A scooter's hand column leans 15° each way on this shaft, which lies fore and aft under the deck. Zero is the rear face of the rear bearing, forward positive.

- 6004 bearing at 0 to 12; lip seal for a 24 mm shaft at 13.7 to 20.7; 6203 bearing at 55.7 to 67.7.
- A stop lever with a hexagonal bore, 19 mm across flats and rounded to 21.7 mm over its corners, at 35.7 to 51.7. It waits in the housing while the shaft comes in from the rear.
- The column's socket, a 17 mm hexagonal bore, from 0 to -38. An M6 screw enters it from below at -24.3.
- A magnet holder plugs into the front end with a 6 mm stem, 5 mm long.

A push on the handle puts 200 N m on the socket, either as torque or as bending in the upright plane. The socket's end is outdoors. 30,000 a year.

The rear hexagon is the tightest place. Cut to 16.92 mm, it has about 583 mm³ against upright bending, so 200 N m gives 343 MPa; as torque it gives about 220 MPa in shear. Hardened and tempered 42CrMo4 covers both. The shaft is turned from 25 mm bar, its hexagons are milled, and its seats and collar are ground. It is zinc plated before grinding, since bare steel would rust at the socket.

Since it enters from the rear, nothing ahead of the seal may exceed 24 mm. A 24 mm collar is the rear bearing's shoulder and the seal's track. In front of it come the lever's hexagon, 18.92 mm across flats and turned to 21.6 mm over its corners, and a 17 mm journal. The collar ends in a taper with a small step that stops the lever.

Both hexagons are 0.08 mm under size so that they assemble. At the socket an M6 thread crosses the shaft, and its screw draws one flat tight, so the column has no play there. At the lever the 0.08 mm would still let it rock about 0.4° each way, so retaining compound fills that gap and keeps the lever on its step. The front end has a 6 mm pocket, 5.5 mm deep, for the holder.

The part in CadQuery (millimetres):

```python
"""Steering shaft, along x with z up. The rear bearing's rear face, the brief's zero, lies at x = -102.7."""

import math
import cadquery as cq

B6203 = (17, 40, 12)
B6004 = (20, 42, 12)
REAR_BEARING_X = -102.7
FRONT_BEARING_X = -47
STEER_SEAL = (24, 37, 7)
FRONT_JOURNAL, REAR_JOURNAL = (size[0] + 0.012 for size in (B6203, B6004))  # m5
SHAFT_X, SHAFT_BAR, SHAFT_HEX, ROCKER_HEX, CROSS_BOLT_X = (-140, -35), 25, 17, (21.6, 19), -127  # over the corners, across the flats
ROCKER_X = (-67, -51)
HEX_PLAY = 0.08
HOLDER_STEM = (6, 5)


def shaft_profile():
    """(radius, x) from the magnet's end to the column's. The seal runs on the collar."""
    (rear, front), a, b, c, d = SHAFT_X, FRONT_JOURNAL / 2, ROCKER_HEX[0] / 2, STEER_SEAL[0] / 2, REAR_JOURNAL / 2
    collar = REAR_BEARING_X + B6004[2]
    return [(a - 0.6, front), (a, front - 0.6), (a, FRONT_BEARING_X), (b - 0.8, FRONT_BEARING_X), (b, FRONT_BEARING_X - 0.8), (b, ROCKER_X[0]), (b + 0.3, ROCKER_X[0]), (c, ROCKER_X[0] - 2.5),
            (c, collar), (d, collar), (d, REAR_BEARING_X + 0.3), (d - 0.1, REAR_BEARING_X + 0.2), (d - 0.1, rear + 1.5), (d - 1.6, rear)]


(rear, front), (stem, deep) = SHAFT_X, HOLDER_STEM
shaft = (
    cq.Workplane("YX")
    .polyline([(0, front - deep - 0.5), (stem / 2, front - deep - 0.5), (stem / 2, front), *shaft_profile(), (0, rear)])
    .close()
    .revolve(360, (0, 0, 0), (0, 1, 0))
)
for across, start, end in ((SHAFT_HEX, rear, REAR_BEARING_X + 0.2), (ROCKER_HEX[1], front, ROCKER_X[0])):
    shaft = shaft.cut(
        cq.Workplane("YZ", origin=(start, 0, 0))
        .circle(SHAFT_BAR)
        .polygon(6, (across - HEX_PLAY) / math.cos(math.radians(30)))
        .extrude(end - start)
    )
# M6: the cross screw draws the flat against the socket
shaft = shaft.cut(cq.Workplane("XY", origin=(CROSS_BOLT_X, 0, -10)).circle(6 / 2).extrude(20))

result = shaft
```
